- Base and arms of a racing quadcopter; 3,000 a year.
- Datum: midway between the motors, x forward, y left, in mm.
- Four motors at (±51.7, ±67.4), with M3 screws on 16 and 19 mm circles or M2 on 12 mm, and a 6 mm shaft clip underneath. Each pulls up with 5 N; a crash pushes one down with 50 N.
- A speed controller 16 mm wide lies inboard of each motor.
- Circuit board at the centre: M3 holes, 30.5 mm square.
- Six round posts stand on top, 5 mm across, tapped M3, at (62.3, ±12.3), (36, ±15.7) and (-23, ±14.7).
- Two upright walls drop in by hand: tabs 9.6 x 1.5 mm, long side along x, at (50.9, ±14).
- Wet grass; chafed leads must not short through it.
- At most 70 g, within 185 x 150 mm.

The 50 N knock decides the section. I drill and rout the plate in one piece from 3.2 mm FR4, which insulates and doesn't mind water. At a rear arm's root a board slot leaves 14 mm of width, 58.6 mm from the motor: 50 × 58.6 / (14.05 × 3.2² / 6) = 122 MPa, against 345 in the cloth's weaker direction. The arms lie at 52.5° to the long axis, so the cloth is laid at 45°, with fibres within 7.5° of each arm.

The arms are at least 18 mm wide for the controllers and spread to 31.5 mm at the motors. Radial slots take both screw patterns, round a 7 mm hole for the clip. Radii of 5 and 9 mm ease the arm roots. Nine windows save 6 g, and the plate comes to about 58 g. The wall slots are 0.1 mm larger than the tabs both ways, with 1.2 mm corner reliefs so that square tabs seat. There are spare board holes and slots along the edges, and an arrow at the nose.

CAD program (FreeCAD, mm):

```python
"""Bottom plate."""

from math import cos, radians, sin, tan

import FreeCAD as App
import Part
from FreeCAD import Vector

BOTTOM_T = 3.2
SHEET_T = 1.5  # of the walls and their tabs
FOOT_PLAY = 0.1  # of a wall's lower tab in the bottom plate, both ways
RELIEF_D = 1.2  # at the corners of the wall slots
M3_CLEAR = 3.2
M2_CLEAR = 2.2
FRONT_POST = (62.3, 12.3)
MIDDLE_POST = (36, 15.7)  # a 26 mm camera passes between the two, and a 4 inch propeller 0.8 outside each
REAR_POST = (-23, 14.7)
MOTOR_DIAGONAL = 170
MOTOR_R = MOTOR_DIAGONAL / 2
ARM_ANGLE = 52.5  # from the frame's long axis
ARM_CORNERS = [(15, 8.7, 0), (74.3, 10.8, 1.6), (79, 15.8, 0.5), (96, 11.8, 0.5), (100.7, 0, 0.5)]
ARM_NOTCH_AT, ARM_NOTCH_R = (47, 14.3), 5  # a shallow notch in each edge
SHAFT_HOLE_D = 7
M3_SLOT_PITCH, M3_SLOT_ANGLE = (16, 19), 45  # 16 x 19 mm M3 motor pattern
M2_SLOT_PITCH, M2_SLOT_ANGLE = (11, 14), -10  # takes the 12 mm M2 motor pattern
ARMS = [(ARM_ANGLE, 1), (180 - ARM_ANGLE, -1), (180 + ARM_ANGLE, 1), (360 - ARM_ANGLE, -1)]
BODY_Y = 18.6
BODY_CORNERS = [(-61.5, 9.3, 3), (-52.2, BODY_Y, 3), (61, BODY_Y, 3), (64, 15.5, 2), (67.5, 15, 3)]
WAIST_L, WAIST_Y, WAIST_R = 30, 23.5, 9  # the web between a front and a rear arm
ARM_ROOT_R = 5
WINDOW_R = 2
BOTTOM_WINDOW_L, WINDOW_X, WINDOW_PITCH = 15.5, 10.3, 13.7
BOTTOM_WINDOWS = {9.5: [-WINDOW_X - n * WINDOW_PITCH for n in (2, 1, 0)] + [WINDOW_X], 7.3: [22.7, 35, 50.5]}  # width: x of each
TAIL_WINDOW_X, TAIL_WINDOW_W, TAIL_WINDOW_R = -48, 6, 1
TAIL_WINDOWS = [(-7.5, 10), (10, 4.5)]  # y, length
STACK_PITCH = 30.5  # 30.5 x 30.5 mm M3 flight controller pattern
BOARD_Y = 18.3  # outer row of board fixings
SPARE_HOLES = [(-57, 9.5), (-29.5, STACK_PITCH / 2), (0, BOARD_Y)]
BOARD_SLOTS, BOARD_SLOT_L, BOARD_SLOT_W = [(22, BOARD_Y), (-19.5, BOARD_Y)], 4.5, 2.8
TAIL_SLOT, TAIL_SLOT_L, TAIL_SLOT_W = (-45.5, 15), 12, 2.5
ARROW_X, ARROW_CORNERS = 60, [(-3.5, 2.2, 1), (0, 2.2, 0.5), (0, 7, 1), (6, 0, 1)]  # points the way of flight
WALL_X, WALL_Y = 39.3, 14  # rear edge and middle plane in the frame
WALL_TAB_X, WALL_TAB_L = 11.6, 9.6
FOOT_SLOT_SIZE = (WALL_TAB_L + FOOT_PLAY, SHEET_T + FOOT_PLAY)  # for the lower tab

ORIGIN = Vector(0, 0, 0)
Z = Vector(0, 0, 1)


def pair(*points):
    """Each point and its mirror image on the right side."""
    return [(x, side * y) for x, y in points for side in (1, -1)]


POSTS = pair(FRONT_POST, MIDDLE_POST, REAR_POST)
STACK_HOLES = pair((STACK_PITCH / 2, STACK_PITCH / 2), (-STACK_PITCH / 2, STACK_PITCH / 2))
WALL_SLOTS = pair((WALL_X + WALL_TAB_X, WALL_Y))
MOTORS = [(MOTOR_R * cos(radians(angle)), MOTOR_R * sin(radians(angle))) for angle, hand in ARMS]


def line(a, b):
    return Part.LineSegment(a, b).toShape()


def arc(a, b, c):
    return Part.Arc(a, b, c).toShape()


def prism(edges):
    """A solid as thick as the plate, from the edges of its outline."""
    return Part.Face(Part.Wire(edges)).extrude(Z * BOTTOM_T)


def cylinder(x, y, radius):
    """A round solid as thick as the plate."""
    return Part.makeCylinder(radius, BOTTOM_T, Vector(x, y, 0))


def rounded(corners):
    """A polygonal solid from its corners, each with its own radius."""
    points = [Vector(x, y, 0) for x, y, r in corners]
    bends = []
    for i, (x, y, r) in enumerate(corners):
        corner = points[i]
        if not r:
            bends.append((corner, None, corner))
            continue
        before = (points[i - 1] - corner).normalize()
        after = (points[(i + 1) % len(points)] - corner).normalize()
        half = before.getAngle(after) / 2
        setback = r / tan(half)
        middle = corner + (before + after).normalize() * (r / sin(half) - r)
        bends.append((corner + before * setback, middle, corner + after * setback))
    edges = []
    for i, (start, middle, end) in enumerate(bends):
        edges.append(line(bends[i - 1][2], start))
        if middle is not None:
            edges.append(arc(start, middle, end))
    return prism(edges)


def symmetric(corners):
    """A shape symmetric about X, from the corners of its left half."""
    corners = corners + [(x, -y, r) for x, y, r in reversed(corners) if y]
    return rounded(corners[::-1])


def window(length, width, radius):
    """A rectangle with rounded corners, centred on the origin."""
    x, y = length / 2, width / 2
    return rounded([(-x, -y, radius), (x, -y, radius), (x, y, radius), (-x, y, radius)])


def slot(length, width):
    """A round-ended slot along X, centred on the origin."""
    x, r = (length - width) / 2, width / 2
    return prism([
        line(Vector(-x, -r, 0), Vector(x, -r, 0)),
        arc(Vector(x, -r, 0), Vector(x + r, 0, 0), Vector(x, r, 0)),
        line(Vector(x, r, 0), Vector(-x, r, 0)),
        arc(Vector(-x, r, 0), Vector(-x - r, 0, 0), Vector(-x, -r, 0)),
    ])


def tab_slot(length, width=SHEET_T):
    """A slot along X for a tab of thin sheet, relieved at its four corners."""
    x, y, r = length / 2, width / 2, RELIEF_D / 2
    return prism([
        line(Vector(x, -y, 0), Vector(x, y, 0)),
        arc(Vector(x, y, 0), Vector(x - r, y + r, 0), Vector(x - 2 * r, y, 0)),
        line(Vector(x - 2 * r, y, 0), Vector(-x + 2 * r, y, 0)),
        arc(Vector(-x + 2 * r, y, 0), Vector(-x + r, y + r, 0), Vector(-x, y, 0)),
        line(Vector(-x, y, 0), Vector(-x, -y, 0)),
        arc(Vector(-x, -y, 0), Vector(-x + r, -y - r, 0), Vector(-x + 2 * r, -y, 0)),
        line(Vector(-x + 2 * r, -y, 0), Vector(x - 2 * r, -y, 0)),
        arc(Vector(x - 2 * r, -y, 0), Vector(x - r, -y - r, 0), Vector(x, -y, 0)),
    ])


def motor_slots(pitch, width, angle):
    """Four radial slots that take motor screws from the smaller to the larger pitch."""
    radial = slot((pitch[1] - pitch[0]) / 2 + width, width).translated(Vector(sum(pitch) / 4, 0, 0))
    return [radial.rotated(ORIGIN, Z, angle + n * 90) for n in range(4)]


arm = symmetric(ARM_CORNERS).cut([cylinder(x, y, ARM_NOTCH_R) for x, y in pair(ARM_NOTCH_AT)])
waist = Part.makeBox(WAIST_L, 2 * WAIST_Y, BOTTOM_T, Vector(-WAIST_L / 2, -WAIST_Y, 0))
plate = symmetric(BODY_CORNERS).multiFuse([waist] + [arm.rotated(ORIGIN, Z, angle) for angle, hand in ARMS])
plate = plate.removeSplitter()


def upright_edges(shape, y):
    """The edges through the plate's thickness at y on either side, between the front and rear posts."""
    return [
        e for e in shape.Edges
        if abs(e.CenterOfMass.z - BOTTOM_T / 2) < 1e-3
        and abs(abs(e.CenterOfMass.y) - y) < 1e-3
        and abs(e.CenterOfMass.x) < WALL_X
    ]


plate = plate.makeFillet(WAIST_R, upright_edges(plate, WAIST_Y))
plate = plate.makeFillet(ARM_ROOT_R, upright_edges(plate, BODY_Y))

# Motor seats
cuts = []
for (angle, hand), (x, y) in zip(ARMS, MOTORS):
    cuts.append(cylinder(x, y, SHAFT_HOLE_D / 2))
    slots = motor_slots(M3_SLOT_PITCH, M3_CLEAR, angle + M3_SLOT_ANGLE)
    slots += motor_slots(M2_SLOT_PITCH, M2_CLEAR, angle + hand * M2_SLOT_ANGLE)
    cuts += [s.translated(Vector(x, y, 0)) for s in slots]
# Windows
for width, places in BOTTOM_WINDOWS.items():
    cuts += [window(width, BOTTOM_WINDOW_L, WINDOW_R).translated(Vector(x, 0, 0)) for x in places]
for y, length in TAIL_WINDOWS:
    cuts.append(window(TAIL_WINDOW_W, length, TAIL_WINDOW_R).translated(Vector(TAIL_WINDOW_X, y, 0)))
cuts.append(symmetric(ARROW_CORNERS).translated(Vector(ARROW_X, 0, 0)))
# Slots
cuts += [slot(BOARD_SLOT_L, BOARD_SLOT_W).translated(Vector(x, y, 0)) for x, y in pair(*BOARD_SLOTS)]
cuts += [slot(TAIL_SLOT_L, TAIL_SLOT_W).translated(Vector(x, y, 0)) for x, y in pair(TAIL_SLOT)]
cuts += [tab_slot(*FOOT_SLOT_SIZE).translated(Vector(x, y, 0)) for x, y in WALL_SLOTS]
cuts += [cylinder(x, y, M3_CLEAR / 2) for x, y in POSTS + STACK_HOLES + pair(*SPARE_HOLES)]

result = plate.cut(cuts)
Part.show(result)
```
